Close the rear end of a small air cylinder in a spray gun, and stop its piston.

All depths are from the cylinder's rear face, inward. The bore is 31.2 mm, with a lead-in chamfer 1.2 mm deep. An air feed groove interrupts it from 3.6 to 5.1 mm and must stay partly open to the piston. At rest the piston's boss, 6.8 mm across at its tip, has to land at 4.5 mm. Three M3 threads for the cap lie in the rear face on an 18.5 mm radius, 120 degrees apart. They run 6.5 mm deep and cut into the feed groove, which is 36 mm across. A fourth, midway between two of them, is shut by a grub screw flush with the face.

The gun slides into a mount with a 44.04 mm bore, whose floor is 3 mm behind the rear face. Air is at 6 bar. The piston can press on the stop with 540 N, from air and spring together. Annual need: 20. It must come off for new seals.

At 540 N the three screws carry 180 N each, which is little for M3. Under the boss the pressure is 540/36 = 15 MPa, which plain 6061 takes without an insert. Everything is round, so the cap is turned, then drilled in a jig.

The plug reaches 4.5 mm into the bore. Its end face is the piston's stop, and 0.6 mm of the feed groove stays open in front of it. The plug is 31.12 mm across. Its groove holds an O-ring of 2 mm cord in 1.6 mm of room, a squeeze of a fifth, and lies behind the feed groove. Its rearmost 0.15 mm is over the bore's chamfer, but the ring itself seals on unbroken bore. The ring can't stop air that leaves the feed groove along the screws, so all three go in with removable thread sealant.

The flange is 2.5 mm thick, so 0.5 mm remains to the mount's floor. Countersunk heads keep that gap free. At 43.8 mm across, the flange passes through the mount with the barrel. With a sharp rear edge, the 6.72 mm countersinks would come within 0.04 mm of its rim. That feather edge would break or burr, and the mount leaves only 0.12 mm a side. So the flange's rear edge has a 0.3 mm chamfer. The countersinks run out into it 0.13 mm below the rear face, and leave a square edge there.

CAD program (CadQuery, mm):

```python
"""Cylinder cap. Its axis is X: the cylinder's rear face lies at x = -18.5, and inward is toward -x."""

import cadquery as cq

CLEARANCE = {2: 2.4, 2.2: 2.5, 2.9: 3.4, 3: 3.4, 4: 4.5, 5: 5.5}
SINK = 2.24  # countersunk head over thread diameter, ISO 10642


def grooved(r, floor, middle, width):
    return [(middle - width / 2, r), (middle - width / 2, floor), (middle + width / 2, floor), (middle + width / 2, r)]


BARREL_R = 22
BARREL_END = -18.5
PISTON_X = (-29, -23)
PORT_ANGLES = (-110, -70)
CAP_RING = -20.8
RING_DEPTH = 1.6
CAP_SEAT_R = 15.6
END_CIRCLE_R = 18.5
END_SCREW_M = 3
END_SCREW_GRIP = 2.5

CAP_LAND_R = CAP_SEAT_R - 0.04
RIM_CHAMFER = 0.3  # the countersinks run out into it, and leave no feather edge at the rim
CAP_FACE = BARREL_END + END_SCREW_GRIP

# Points of (place along the axis, radius)
END_CAP_PROFILE = [
    (PISTON_X[1], 0),
    (PISTON_X[1], CAP_LAND_R - 0.4),
    (PISTON_X[1] + 0.4, CAP_LAND_R),
    *grooved(CAP_LAND_R, CAP_SEAT_R - RING_DEPTH, CAP_RING, 2.5),
    (BARREL_END, CAP_LAND_R),
    (BARREL_END, BARREL_R - 0.1),
    (CAP_FACE - RIM_CHAMFER, BARREL_R - 0.1),
    (CAP_FACE, BARREL_R - 0.1 - RIM_CHAMFER),
    (CAP_FACE, 0),
]

result = (
    cq.Workplane("XY")
    .polyline(END_CAP_PROFILE)
    .close()
    .revolve(360, (0, 0, 0), (1, 0, 0))
    .copyWorkplane(cq.Workplane("YZ", origin=(CAP_FACE, 0, 0)))
    .polarArray(END_CIRCLE_R, PORT_ANGLES[0] + 60, 360, 3)
    .cskHole(CLEARANCE[END_SCREW_M], round(SINK * END_SCREW_M, 2), 90)
)
```
